At the exhaust end of a vacuum pump, a stack of ejector nozzles needs a piece that seals it in the housing, holds it against 79 N of feed thrust, stops it turning, and lets a fitter draw it out by hand. Distances are from the housing's end face. Inside, the bore is 20 mm, with a mouth of 22.1 mm for the first 4.8 mm, and a 19.5 × 1.5 O-ring is to part vacuum from exhaust. The last nozzle's spigot, 14.75 mm across and 6 mm long with its own O-ring, ends 8.3 mm inside. Behind it a shoulder 18 mm across, with flats 15 mm apart on the barbs' sides, passes on the thrust. The nozzle's barbs, 2 mm wide and spanning 16.7 mm, lie from 25.1 to 22.6 mm inside. Outside, a silencer is screwed on the face, with a 20 mm bore and two opposite keyways in line with the barbs, 2.7 mm wide and 21.4 mm across; its foam lining, of 14 mm bore, starts 10 mm out.

The thrust has to end on something solid, so a collar of 21.8 mm, 2 mm thick, sits flush in the housing's mouth and bears on the silencer. Its inner face and the step in the bore form a gland 2.8 mm long for the O-ring. The housing therefore needs no undercut groove.

Inward, a socket 6.3 mm deep takes the nozzle's spigot, and two spring tabs, 13 mm long, click over the barbs. The stack then follows when the holder is pulled.

Outward, the piece stands 10 mm proud, right up to the lining. A short pilot centres it in the silencer. A waist of 17 mm and a bead of 19.4 mm give fingers a hold. Two ears, 2.4 mm wide and 21 mm across, sit in the keyways and stop rotation.

The passage widens from 13.2 to 14 mm, to meet the lining's bore. Tabs, ears and bead come in one shot of PA6-GF30.

The part in CadQuery (millimetres):

```python
"""Cartridge holder. z = 0 is the socket's mouth, 14.3 mm inside the housing's end face; z points out of the housing."""

from math import radians, tan
import cadquery as cq

DRAFT = 0.5
POCKET_DRAFT = 1
CORNER_R = 0.6  # inside corners
LEAD_IN = 0.4
LONG_LEAD_IN = 1  # length of the slope from pilot to waist, which leads the silencer on
PLAY = 0.3  # across a moulded pilot or tongue
END_FLOAT = 0.7  # of the cartridge: three nozzles, holder and housing stray by 0.63 together
GLAND_R = 0.3
HOUSING_L = 101.5
BORE_D = 20
MOUTH_D = 22.1
BUSH_L = 17
BUSH_Y = HOUSING_L - BUSH_L
CARTRIDGE_D = 18
SLEEVE_D, SLEEVE_LEAD_L = 15.1, 1
SPIGOT_L = 6
SHOULDER_T = 3
WINDOW_R = 1
TAB_W, TAB_L, TAB_SPAN, TAB_BAR_L = 5.8, 13, 15.3, 2
BARB_L = 2.5
LATCH_W = 2.8
NOSE_L = 7.5
FIRST_FLANGE_T = 2
MIDDLE_SLEEVE_L = 14.5
MIDDLE_SHOULDER_Z = MIDDLE_SLEEVE_L + SHOULDER_T
LAST_L = 56
SOCKET_DEPTH, HOLDER_BORE_D = SPIGOT_L + PLAY, 13.2
HOLDER_LEAD_L, COLLAR_T, PILOT_L = 1.2, 2, 2
GRIP_L, GRIP_D, BEAD_D, BEAD_L = 10, 17, 19.4, 2  # it stands out of the housing, with a bead to pull on
EAR_W, EAR_SPAN = 2.4, 21  # two ears in the silencer's keyways stop the stack turning
FIRST_Y = BUSH_Y - END_FLOAT + NOSE_L
MIDDLE_Y = FIRST_Y - NOSE_L - FIRST_FLANGE_T
LAST_Y = MIDDLE_Y - MIDDLE_SHOULDER_Z
HOLDER_Y = LAST_Y - LAST_L + SPIGOT_L
SILENCER_BORE_D = 20
OUTLET_D = 14


def lean(depth, angle=DRAFT):
    """How far a drafted wall leans over that depth."""
    return depth * tan(radians(angle))


def section(*corners):
    """The half section of a round feature, from (diameter, z) corners; a third number rounds that corner."""
    points = [(d / 2, z) for d, z, *_ in corners]
    half = cq.Sketch().polygon(points + points[:1])
    for d, z, *radius in corners:
        if radius:
            half.reset().vertices(cq.selectors.NearestToPointSelector((d / 2, z, 0))).fillet(*radius)
    return half.reset()


def turn(half):
    """The round feature with that half section."""
    return cq.Workplane("XZ").placeSketch(half).revolve(360, (0, 0, 0), (0, 1, 0))


def sleeve_bore(depth, d=SLEEVE_D, lead=LEAD_IN, corner=CORNER_R):
    """The half section of the drafted bore that takes a spigot."""
    return section((0, 0), (d + 2 * lead, 0), (d - 2 * lean(SLEEVE_LEAD_L), SLEEVE_LEAD_L), (d - 2 * lean(depth), depth, corner), (0, depth))


def between_tabs():
    """The room between a sleeve's two tabs, which widens toward their tips."""
    root, tip = TAB_SPAN / 2 - lean(SLEEVE_LEAD_L), TAB_SPAN / 2 + lean(2 * TAB_L)
    return (
        cq.Workplane("YZ")
        .polyline([(-tip, -2 * TAB_L), (tip, -2 * TAB_L), (root, SLEEVE_LEAD_L), (-root, SLEEVE_LEAD_L)])
        .close()
        .extrude(CARTRIDGE_D, both=True)
    )


def latch_tabs():
    """Two spring tabs that reach out of a sleeve's mouth, each with a window for a barb. Lifting both frees the joint."""
    window = (
        cq.Workplane("XY", origin=(0, 0, TAB_BAR_L - TAB_L))
        .box(LATCH_W, 2 * CARTRIDGE_D, BARB_L + 2 * PLAY, centered=(True, True, False))
        .edges("|Y")
        .fillet(GLAND_R)
    )
    envelope = turn(section((0, -TAB_L), (CARTRIDGE_D - 2 * LEAD_IN, -TAB_L), (CARTRIDGE_D, SLEEVE_LEAD_L - TAB_L), (CARTRIDGE_D, SLEEVE_LEAD_L), (0, SLEEVE_LEAD_L)))
    return (
        cq.Workplane("XY", origin=(0, 0, -TAB_L))
        .box(TAB_W, 2 * CARTRIDGE_D, TAB_L + SLEEVE_LEAD_L, centered=(True, True, False))
        .edges("|Y and <Z")
        .fillet(WINDOW_R)
        .cut(window)
        .intersect(envelope)
        .cut(between_tabs())
    )


collar, end, body_d = HOLDER_Y - COLLAR_T, HOLDER_Y + GRIP_L, BORE_D - PLAY - 2 * lean(COLLAR_T)
front_d, pilot_d, pilot, bead = body_d - 2 * lean(collar, POCKET_DRAFT), SILENCER_BORE_D - PLAY, HOLDER_Y + PILOT_L, end - BEAD_L

body = turn(section((0, 0), (CARTRIDGE_D, 0), (front_d, HOLDER_LEAD_L), (body_d, collar, GLAND_R), (MOUTH_D - PLAY - 2 * lean(COLLAR_T, POCKET_DRAFT), collar),
                    (MOUTH_D - PLAY, HOLDER_Y), (pilot_d, HOLDER_Y, GLAND_R), (pilot_d, pilot), (GRIP_D, pilot + LONG_LEAD_IN, CORNER_R),
                    (GRIP_D, bead, CORNER_R), (BEAD_D, bead, GLAND_R), (BEAD_D, end - LEAD_IN), (BEAD_D - 2 * LEAD_IN, end), (0, end)))
ears = cq.Workplane("XY", origin=(0, 0, bead)).box(EAR_W, EAR_SPAN, BEAD_L - LEAD_IN, centered=(True, True, False))
# the exhaust passage, which widens toward the lining
passage = turn(section((0, SOCKET_DEPTH), (HOLDER_BORE_D, SOCKET_DEPTH), (OUTLET_D, end), (0, end)))

holder = (
    body
    .cut(turn(sleeve_bore(SOCKET_DEPTH, corner=GLAND_R)))
    .union(latch_tabs())
    .union(ears)
    .cut(passage)
)

result = holder
```
